Two sealed 6001 ball bearings carry a short bevel-gear shaft in a robot's wrist. This piece keeps their outer rings apart.

Along the shaft, from the gears' common apex, the first bearing ends at 40 mm and the second begins at 55 mm. Both sit in one bore, 28.01 mm across, and are slid in by hand together with the shaft. Between the bearings the shaft is 16 mm across and turns at up to 5,000 rpm; the bearings' inner rings are about 17 mm across and turn with it. Nothing that turns may be touched.

The axial load is at most 100 N, from the bevel gears. The space is closed and lightly greased. Two go into each robot, so 600 are needed a year.

The distance between the bearings sets the length: 55 − 40 = 15 mm. It must match the shaft's 16 mm step, which holds the inner rings the same 15 mm apart: a longer spacer would use up the bearings' play and load them against each other, and a shorter one would lie loose between the outer rings. The two lengths should agree within 0.05 mm. The two end faces must also be parallel, because a skewed spacer would tilt the outer rings.

A plain tube does the job. It is 27.8 mm outside, 0.2 mm less than the bore, so it slides in with the bearings and doesn't jam. The inside is 24 mm, which stays 4 mm clear of the shaft all round and well outside the inner rings. The 1.9 mm wall has 155 mm² of section, so 100 N gives under 1 MPa; handling and turning set the wall, not load.

C45 is turned and parted from bar. It keeps its length under the rings, and it expands with the steel shaft as the wrist warms. All four edges have 0.3 mm chamfers, so no burr stands between spacer and ring.

CAD program (FreeCAD, mm):

```python
"""Bearing spacer."""

import FreeCAD as App
import Part
from FreeCAD import Vector

BEVEL_BEARING = (12, 28, 8)
BEVEL_BEARINGS_Z = (32, 55)
SPACER_Z = (BEVEL_BEARINGS_Z[0] + BEVEL_BEARING[2], BEVEL_BEARINGS_Z[1])
BEARING_SPACER = [(12, SPACER_Z[0]), (13.9, SPACER_Z[0]), (13.9, SPACER_Z[1]), (12, SPACER_Z[1])]

points = [Vector(r, 0, z) for r, z in BEARING_SPACER]
profile = Part.Face(Part.makePolygon(points + points[:1]))
spacer = profile.revolve(Vector(0, 0, 0), Vector(0, 0, 1), 360)
spacer = spacer.makeChamfer(0.3, [e for e in spacer.Edges if isinstance(e.Curve, Part.Circle)])

result = spacer
Part.show(result)
```
